Inside the alternator's terminal box, four conductors (three phases and neutral) lead up to 2,887 A each from the winding's cables to flexible braids. They lie side by side at 115 mm pitch. One design must serve all four, 240 a year.

Along the conductor, from its braid end:

- **0 to 80 mm:** a braid 80 mm wide and 20 mm thick lies on top, with two M12 x 40 bolts at 20 and 60 mm, 20 mm to either side of the middle. Their washers are 3 mm thick, and the joint is reached from above only.
- **115 and 320 mm:** insulating supports, 50 mm wide, with one M10 thread each on the middle line.
- **390 mm:** two cable lugs with palms 80 mm wide, one above and one below, on two M12 bolts 40 mm apart.

On the phases, a current transformer with an 82 x 22 mm window is slid on and sits between the supports. Keep the full section below 2 A/mm². A short circuit reaches 24 kA.

Everything lies on one straight line, so a length of stock copper bar is enough: 80 x 20 mm, sawn to 420 mm, drilled, tapped and tinned so that the bolted faces stay clean. It carries 2,887 / 1,600 = 1.8 A/mm².

The section stays plain from end to end, because the transformer's window leaves only 1 mm a side. At 80 mm wide the bar also matches braid and lugs, and leaves 35 mm to its neighbour. Lying flat, it meets the sideways force of a short circuit with its 80 mm width.

At the braid end the two holes are threaded M12. The bolts then need no nut below, where nobody could hold one, and 40 - 3 - 20 = 17 mm of thread engages. They stand diagonally and so press on both halves of the lap. At the other end two 13.5 mm holes let the lug bolts clamp bar and both lugs together. The two holes for the support bolts are smaller, 11 mm: these bolts are M10, and their heads, 16 mm across flats, bear there on a rim of 2.5 mm. Round a 13.5 mm hole the rim would be only 1.25 mm, and the head would miss it on one side if the bolt stood off centre.

The model, in FreeCAD:

```python
"""Terminal bar. It lies along y with its braid end at y = -400, and its underside is z = 0."""

import FreeCAD as App
import Part
from FreeCAD import Vector


def both(half):
    return (-half, half)


def grid(us, vs):
    return [(u, v) for u in us for v in vs]


CLEAR = {5: 5.5, 6: 6.6, 8: 9, 10: 11, 12: 13.5, 16: 17.5, 20: 22, 24: 26}
BAR_WIDE = 80
BAR_THICK = 20
BAR_BOLT = (12, 40)
LAP_HOLES = [(-20, -20), (20, 20)]
TERMINAL_BAR_Y = (-400, 20)
CLEAT_Y = (-285, -80)
CLEAT_BOLT = (10, 40)
LUG_Y = -10
LUG_BOLT = (12, 55)
LUG_HOLES = grid(both(20), [0])


def block(x, y, z):
    """A block between the given limits."""
    return Part.makeBox(max(x) - min(x), max(y) - min(y), max(z) - min(z),
                        Vector(min(x), min(y), min(z)))


def holes(points, diameter, depth):
    return [Part.makeCylinder(diameter / 2, depth, Vector(x, y, 0)) for x, y in points]


def lowered(points, foot):
    return [(x, z - foot) for x, z in points]


part = block(both(BAR_WIDE / 2), TERMINAL_BAR_Y, (0, BAR_THICK))
part = part.cut(holes(grid([0], CLEAT_Y), CLEAR[CLEAT_BOLT[0]], BAR_THICK))
part = part.cut(holes(lowered(LUG_HOLES, -LUG_Y), CLEAR[LUG_BOLT[0]], BAR_THICK))
part = part.cut(holes([(x, y + TERMINAL_BAR_Y[0] + BAR_WIDE / 2) for x, y in LAP_HOLES], BAR_BOLT[0], BAR_THICK))

result = part
Part.show(result)
```
